Two clamps lock a rotary table by its rim. Each is pulled down by one of these parts, which a short handle turns.

Heights are from the clamp's seat on the iron body:

- Body: M8 thread, tapped 19 mm deep. One side of the table is right-handed, the other left-handed.
- Clamp piece: 9.5 mm thick, with an 8.4 mm hole. A recess on top, 11.4 mm across and 1.5 mm deep, holds a shim 0.3 to 1.5 mm thick, normally 1 mm.
- Handle: a 7.5 mm rod with an M6 stub 7.5 mm long. Its shoulder must seat 3 mm from the bolt's axis, and the rod must pass over the clamp piece.
- Hand force: 100 N at 37.5 mm from the axis.
- The table's rim is 8 mm from the axis, and its face is at 25 mm.
- 3,000 a year, half of each hand.

The hand gives 100 N × 37.5 mm = 3.75 N m. At a friction of 0.1 that pulls the bolt with about 3.4 kN, or 93 MPa in an M8 thread. Free-cutting steel carries this, and the bolt is turned from bar, cross-drilled and satin chromed.

Under the head it is 24 mm long. With the normal shim, 15 mm of that is in the iron, nearly two diameters, and the tip stays clear of the hole's bottom.

The head is 11 mm across, so it enters the shim's recess and passes the table's rim. It is also 11 mm high, with the handle's hole halfway up. The rod then clears the clamp piece by 1.25 mm, and by 0.55 mm with the thinnest shim. The M6 cross hole has a counterbore 7.6 mm wide and 2.5 mm deep, which seats the rod's shoulder 3 mm from the axis and supports the rod's end.

The model, in OpenSCAD:

```openscad
// Clamp bolt. Its origin is under the head. One has a right-hand thread, the other a left-hand one.

$fn = 96;

EDGE = 0.5; // usual chamfer
SLIP = 0.05; // play round the handle's rod, on each side
BOLT_HEAD_D = 11;
BOLT_HEAD_H = 11;
HANDLE_Z = 5.5;
BOLT_M = 8;
BOLT_L = 24;
BOLT_TIP = 1; // chamfer at the shank's end
HANDLE_D = 7.5;
HANDLE_M = 6;
HANDLE_SUNK = 2.5;
EPS = 0.01;

module shank_and_head() {
    rotate_extrude()
        polygon([
            [0, -BOLT_L],
            [BOLT_M / 2 - BOLT_TIP, -BOLT_L],
            [BOLT_M / 2, -BOLT_L + BOLT_TIP],
            [BOLT_M / 2, 0],
            [BOLT_HEAD_D / 2, 0],
            [BOLT_HEAD_D / 2, BOLT_HEAD_H - EDGE],
            [BOLT_HEAD_D / 2 - EDGE, BOLT_HEAD_H],
            [0, BOLT_HEAD_H]
        ]);
}

module handle_hole() {
    translate([0, 0, HANDLE_Z])
        rotate([0, 90, 0]) {
            cylinder(d = HANDLE_M, h = BOLT_HEAD_D + 2 * EPS, center = true);
            translate([0, 0, BOLT_HEAD_D / 2 - HANDLE_SUNK])
                cylinder(d = HANDLE_D + 2 * SLIP, h = HANDLE_SUNK + EPS);
        }
}

module bolt() {
    difference() {
        shank_and_head();
        handle_hole();
    }
}

bolt();
```
